The lamp carrier of a sewer crawler is drilled from both ends for its wires. Once these are in, each end must be shut.

Requirements, measured from the duct's axis on the carrier's end face:
- The duct is 8 mm wide. Around it is a recess, 11 mm in diameter and 1.15 mm deep, with an O-ring of 8 x 1.5 mm that must be pressed flat into it.
- There are two M3 threads, 12 mm to either side, 6.5 mm deep.
- The face is flat for 21 mm along the line of the threads, each way. Across that line, its nearer edge is 9 mm away.
- Nothing should stick out that could catch in a pipe.
- It bears 10 m of water from outside, and sewage.
- It is opened for repairs only.
- 120 a year.

Water at 10 m pushes on the 11 mm recess with only 0.1 x 95 = 9.5 N, and inward at that. The plate's real job is to hold the O-ring down from 1.5 to 1.15 mm, so it needs a flat face and two screws.

It measures 34 x 14 mm: long enough to surround the screw heads, and 2 mm inside the carrier's near edge. The corners have a radius of 5 mm, and the M3 screws are countersunk, so that their heads don't catch. With square edges the plate's own rim still could: it stands 2.5 mm proud of the carrier's face, and its long edges face along the pipe. So both long edges have a chamfer of 2 mm x 45 degrees on the outer face, which leaves a step of 0.5 mm and stays 1.6 mm clear of the countersinks. The short ends stay square: they face across the pipe, and the countersinks come within 1.6 mm of them, too near for the same chamfer.

The countersinks set the thickness. They go 1.7 mm deep and would break through 1.5 mm sheet; 2.5 mm leaves 0.8 mm of full hole below them. An M3 x 8 screw then reaches 5.5 mm into its thread.

Aluminium 6061-T6, anodised, matches the carrier. The outline is laser-cut from sheet, and the holes are drilled and countersunk in a jig. The O-ring's recess is in the carrier, so only the two chamfers need milling.

CAD program (CadQuery, mm):

```python
"""Port plate."""

import cadquery as cq

PORT_SCREW_X = 12
PORT_PLATE = 2.5
PORT_CHAMFER = 2  # on the long edges, which face along the pipe
CLEARANCE = {1.6: 1.8, 2: 2.2, 3: 3.4, 4: 4.5, 5: 5.5, 6: 6.6}

plate = (
    cq.Workplane("XY")
    .rect(34, 14)
    .extrude(PORT_PLATE)
    .edges("|Z")
    .fillet(5)
)

# clearance holes for ISO 10642 screws
plate = (
    plate.faces(">Z")
    .workplane(origin=(0, 0, PORT_PLATE))
    .pushPoints([(PORT_SCREW_X, 0), (-PORT_SCREW_X, 0)])
    .cskHole(CLEARANCE[3], 2.24 * 3 + 0.1, 90)
)

for s in (1, -1):  # the cutter runs 1 past the edge and the outer face
    cutter = (
        cq.Workplane("YZ")
        .polyline([
            (s * 8, PORT_PLATE - PORT_CHAMFER - 1),
            (s * 8, PORT_PLATE + 1),
            (s * (6 - PORT_CHAMFER), PORT_PLATE + 1),
        ])
        .close()
        .extrude(17, both=True)
    )
    plate = plate.cut(cutter)

result = plate
```
